The motor's power cable plugs into this socket, on top of an aluminium housing. Heights are from its seat; x runs along the shaft, y across it, from the middle.

Below: a pocket 16.8 x 24.8, 1.3 deep, with a slot 5 x 15.5 (long way in y) through which the leads come, and foam round the slot. Two countersunk M1.6 screws at ±(6.2, -9.6) fix the socket. The plug's two M2 screws pass through it at ±(6.2, 9.6).

Four bought pin contacts stand in a row in y, 3.5 apart. They snap in from below. Each has a 1.94 barrel up to -0.6, a 1.44 neck, and lances that spring open to 2.1 from 0.2 up; between them they must grip the socket against the plug's push. The three phase pins end at 5.8 and the earth pin at 6.8. The plug's nose needs a room of 6.2 x 14.8, keyed on the long side at -x by a rib at y 3.5, 1.4 wide and 0.9 high.

200 V class, 8 A at peak, near a hot winding. 100,000 a year.

The socket holds live contacts close together beside a hot winding, so it is moulded in PBT-GF30 V0, which insulates, keeps its shape in heat and resists flame.

- **Flange:** 16.6 x 24.6 mm and 1.6 thick. It drops into the pocket with 0.1 mm a side and presses the foam round the slot.
- **Neck:** 3.5 mm deep, 0.1 mm a side smaller than the slot. It shields the crimp barrels from the aluminium.
- **Contact holes:** 2 mm up to -0.6, 1.5 through the middle, and 2.3 from 0.2 up. That leaves a ledge 0.8 mm thick, which each contact holds between barrel and lances. At least 1.2 mm of plastic stays between neighbouring holes.
- **Shroud:** 5.5 mm high with a wall of about 1.1. It guides the plug before the pins meet, and a rib inside prevents reversal.
- **Screws:** the M1.6 heads must be sunk flush, so that the plug can sit down on the flange. The countersinks are 3.6 mm wide at 90°, which a standard head's cone needs. At 3 mm, which fits the head's rim, the heads would stand up to 0.3 mm proud. Beside each countersink the flange keeps 0.27 mm at its top edge, and more below, where the cone narrows.

It parts under the flange, so both halves draw straight.

The model, in CadQuery:

```python
"""Power socket."""

import math
import cadquery as cq

M2_CLEAR = 2.2
DRAFT = 1
POWER_FLANGE = (16.6, 24.6, 2)
POWER_FLANGE_T = 1.6
POCKET_PLAY = 0.1
POWER_SCREW = (6.2, 9.6)
POWER_SCREW_HEAD = 3.6  # where the head's cone would run out; its rim is only 3
POWER_PITCH, POWER_SLOT_W, POWER_NECK_L, POWER_PIN_D = 3.5, 5, 3.5, 1.5
POWER_BARREL_D = 2
LEDGE_FROM = -0.6
LEDGE_TO = 0.2
LANCE_BARB = 0.3
POWER_SLOT_L = 3 * POWER_PITCH + POWER_SLOT_W
POWER_SHROUD = (8.4, 17, 0.6)
POWER_CAP_H = 6.7
SHROUD_WALL, CAP_WALL = 1.1, 1


def lean(height, angle):
    return height * math.tan(math.radians(angle))


def diagonal(x, y):
    return [(x, y), (-x, -y)]


def grown(size, by):
    """A rounded rectangle's sizes, wider all round."""
    return size[0] + 2 * by, size[1] + 2 * by, max(size[2] + by, 0.4)


POWER_PINS = [(0, (k - 1.5) * POWER_PITCH) for k in range(4)]  # earth, U, V, W
PLUG_SCREW_SPOTS = diagonal(*POWER_SCREW)
SOCKET_SCREW_SPOTS = diagonal(POWER_SCREW[0], -POWER_SCREW[1])


def drafted_block(size, start, height, draft=DRAFT):
    """A rounded block that narrows away from start; a negative draft widens it."""
    sections = []
    for z, by in ((start, 0), (start + height, -lean(abs(height), draft))):
        length, width, radius = grown(size, by)
        section = cq.Sketch().rect(length, width).vertices().fillet(radius)
        sections.append(section.moved(cq.Location(cq.Vector(0, 0, z))))
    return cq.Workplane("XY").placeSketch(*sections).loft(ruled=True)


def shroud(size, start, height, floor):
    """The wall that guides a cable plug, and the room inside it, which a rib keys."""
    inside = grown(size, -SHROUD_WALL - lean(start - floor, DRAFT))
    rib = drafted_block((1.8, 1.4, 0.5), floor, start + height - floor, 0.6)
    room = drafted_block(inside, floor, start + height - floor, -0.6).cut(
        rib.translate((-inside[0] / 2, POWER_PITCH, 0))
    )
    return drafted_block(size, start, height), room


wall, room = shroud(POWER_SHROUD, POWER_FLANGE_T, POWER_CAP_H - CAP_WALL - 0.2, POWER_FLANGE_T)
neck = (
    cq.Workplane("XY")
    .slot2D(POWER_SLOT_L - 2 * POCKET_PLAY, POWER_SLOT_W - 2 * POCKET_PLAY, 90)
    .extrude(-POWER_NECK_L, taper=DRAFT)
)
barrels = (
    cq.Workplane("XY", origin=(0, 0, LEDGE_FROM))
    .pushPoints(POWER_PINS)
    .circle(POWER_BARREL_D / 2)
    .extrude(-POWER_NECK_L)
)
flange_top = cq.Workplane("XY", origin=(0, 0, POWER_FLANGE_T))

part = (
    drafted_block(POWER_FLANGE, 0, POWER_FLANGE_T)
    .union(wall)
    .cut(room)
    .union(neck)
    # Each contact holds a ledge between its barrel and its lances
    .cut(barrels)
    .copyWorkplane(flange_top)
    .pushPoints(POWER_PINS)
    .cboreHole(POWER_PIN_D, POWER_PIN_D + 2 * (LANCE_BARB + 0.1), POWER_FLANGE_T - LEDGE_TO)
    .copyWorkplane(flange_top)
    .pushPoints(PLUG_SCREW_SPOTS)
    .hole(M2_CLEAR)
    .copyWorkplane(flange_top)
    .pushPoints(SOCKET_SCREW_SPOTS)
    .cskHole(2 * 0.9, POWER_SCREW_HEAD, 90)
)

result = part
```
